Before a busbar is sheared, the operator clamps it to the table with a hand screw. This part spans the bar and carries the screw. Heights are from the table, widths from the middle of the blade.

- Bar: up to 160 x 12 mm. It must be kept within the 166 mm length of the blade.
- A motor-driven stop finger also passes under, 57 mm to each side and with its top at 11 mm. It needs 25 mm of free space beside and above it, so that no finger is trapped.
- Hand screw: M12 stud on a 63 mm star knob, in the middle.
- Table: 15 mm steel with four M6 threads, at 103 mm to each side and 18 mm apart along the bar.
- Clamping force: allow 4 kN, from 10 N m by hand: 10 / (0.2 x 0.012 m).
- Yearly need: 200.

The opening is almost settled by the brief. The finger needs 57 + 25 = 82 mm to each side and 11 + 25 = 36 mm of height, while the bar must stay inside the blade's 166 mm. An arch 164 mm wide and 36 mm high does both.

The crown above it is 14 mm thick, which gives the M12 screw more than its own diameter of thread. The part is 35 mm deep along the bar. Taken as a beam on two supports, the crown carries 4,000 x 164 / 4 = 164,000 N mm. Beside the screw hole it has 23 x 14² / 6 = 751 mm³, so the stress is 218 MPa. C45 bears that, and its thread wears better than one in mild steel. Radii of 7 mm ease the arch's corners.

Each leg is 33 mm wide and takes two M6 screws, with their heads sunk below the top. At 200 a year I mill it from a sawn block.

The part in FreeCAD (millimetres):

```python
"""Hold-down bridge."""

import FreeCAD as App
import Part
from FreeCAD import Vector

SIDES = (-1, 1)
CLEARANCE = {3: 3.4, 4: 4.5, 5: 5.5, 6: 6.6, 8: 9, 10: 11, 12: 13.5, 16: 17.5}
CAP_HEAD = {3: (5.5, 2.5), 4: (7, 3), 5: (8.5, 4), 6: (10, 5), 8: (13, 6), 10: (16, 8), 12: (18, 10), 16: (24, 14)}  # diameter, key
BLADE_L = 166
BRIDGE_SIZE, BRIDGE_ARCH = (35, 230, 50), (BLADE_L - 2, 36)  # its legs keep the bar under the blade
BRIDGE_SCREWS = (6, 55, [Vector(a * 9, b * 103, 43) for a in SIDES for b in SIDES])  # d, length, places; a place lies under the head
KNOB_THREAD = 12


def rod(d, z0, z1, place=Vector()):
    return Part.makeCylinder(d / 2, z1 - z0, place + Vector(0, 0, z0))


def counterbore_d(d):
    return CAP_HEAD[d][0] + (1 if d < 8 else 2)


def cleared(screws, sink):
    """Clearance holes, counterbored up to sink above the head's seat."""
    d, length, places = screws
    holes = [rod(CLEARANCE[d], -length, 0, place) for place in places]
    return holes + [rod(counterbore_d(d), 0, sink, place) for place in places]


(w, length, h), (span, rise) = BRIDGE_SIZE, BRIDGE_ARCH
bridge = Part.makeBox(w, length, h, Vector(-w / 2, -length / 2, 0))

arch = Part.makeBox(w, span, rise, Vector(-w / 2, -span / 2, 0))
corners = [
    e for e in arch.Edges
    if abs(e.CenterOfMass.z - rise) < 0.01 and abs(abs(e.CenterOfMass.y) - span / 2) < 0.01
]
arch = arch.makeFillet(7, corners)

bridge = bridge.cut(arch)
bridge = bridge.cut(rod(KNOB_THREAD, rise, h))
for hole in cleared(BRIDGE_SCREWS, sink=8):
    bridge = bridge.cut(hole)

result = bridge.removeSplitter()
Part.show(result)
```
